Through two openings in a rolled steel hood a fitter reads a gearbox's oil level and pours in oil; each needs a lid that he can pull out and push back by hand, without tools. The hood is 1.52 mm thick with an outside radius of 362.5 mm, and each opening measures 58 mm along the hood's axis and 16° round it, about 101 mm. Counted from the opening's middle, the lid may reach 37 mm along the axis, where the hood ends, and there are 15 mm of free height under the sheet. It must keep out chips and coolant mist and withstand spilt mineral oil, at 1,200 pieces a year.

A lid that snaps into plain sheet has to give way itself, so I mould it from rubber. NBR withstands the oil and the coolant mist. It is pressed from a weighed blank, and the mould parts on the face that lies on the hood.

The outer skin is 3 mm thick, curved to the hood's 362.5 mm radius, and 70 × 113 mm in size. It overlaps the opening by about 6 mm on every side, which covers the gap against chips, and it stays 2 mm short of the hood's end. Its two curved edges are rounded.

Underneath, two ribs 4 mm wide fit the opening's long sides. Over the middle 10° each carries a barb that reaches 0.8 mm under the sheet and tapers over 2 mm, so it slides in and then holds. Between the ribs the underside is hollow, which lets them bend inward when the hatch is pushed in or pulled out.

The part in build123d (millimetres):

```python
"""Hatch. Rubber blank in the hood, over the oil filler and the sight glass.

The origin lies on the hood's axis, which is y; x points out through the opening's middle.
"""

import math
from build123d import *

SHEET = 1.52
RIM_R = 361
RIM_IN_R = 349
SHROUD_R = RIM_R + SHEET
HATCH_ANGLE = 18
HATCH_W = 70
FRONT = (0, -1, 0)


def polar(r, angle, about=(0, 0)):
    return about[0] + r * math.cos(math.radians(angle)), about[1] + r * math.sin(math.radians(angle))


def station(angle):
    """A turn about the hood's axis, anticlockwise from x as seen from the front (-y)."""
    return Rot(0, -angle, 0)


CUT = Mode.SUBTRACT


def block(x0, x1, y0, y1, z0, z1, mode=Mode.ADD):
    with Locations(((x0 + x1) / 2, (y0 + y1) / 2, (z0 + z1) / 2)):
        Box(abs(x1 - x0), abs(y1 - y0), abs(z1 - z0), mode=mode)


def outline(points, radius=0):
    """A sketch through corners (u, v) or (u, v, radius)."""
    with BuildSketch(mode=Mode.PRIVATE) as sketch:
        with BuildLine():
            Polyline(*[p[:2] for p in points], close=True)
        make_face()
        for p in points:
            if r := p[2] if len(p) > 2 else radius:
                fillet(sketch.vertices().sort_by_distance((*p[:2], 0))[0], r)
    return sketch.sketch


def oblong(u0, u1, v0, v1, radius=0):
    return outline([(u0, v0), (u1, v0), (u1, v1), (u0, v1)], radius)


def curved(sketch, start, end, mode=Mode.ADD):
    """Sweeps a sketch of (radius, y) round the hood's axis, from one angle to another."""
    revolve(station(start) * sketch, Axis((0, 0, 0), FRONT), end - start, mode=mode)


half, width = HATCH_ANGLE / 2, HATCH_W / 2
end = polar(SHROUD_R, half)[1]
with BuildPart() as hatch:
    curved(outline([(SHROUD_R, -width), (SHROUD_R + 3, -width, 2), (SHROUD_R + 3, width, 2), (SHROUD_R, width)]), -half - 1, half + 1)
    block(RIM_IN_R, 400, -width, width, -end, end, Mode.INTERSECT)
    curved(oblong(RIM_R, SHROUD_R, 6 - width, width - 6), 1 - half, half - 1)
    curved(outline([(RIM_R, 5.2 - width), (RIM_R, width - 5.2), (RIM_R - 2, width - 7), (RIM_R - 2, 7 - width)]), -5, 5)  # barbs
    curved(oblong(RIM_IN_R, SHROUD_R, 10 - width, width - 10), -half, half, CUT)

result = hatch.part
```
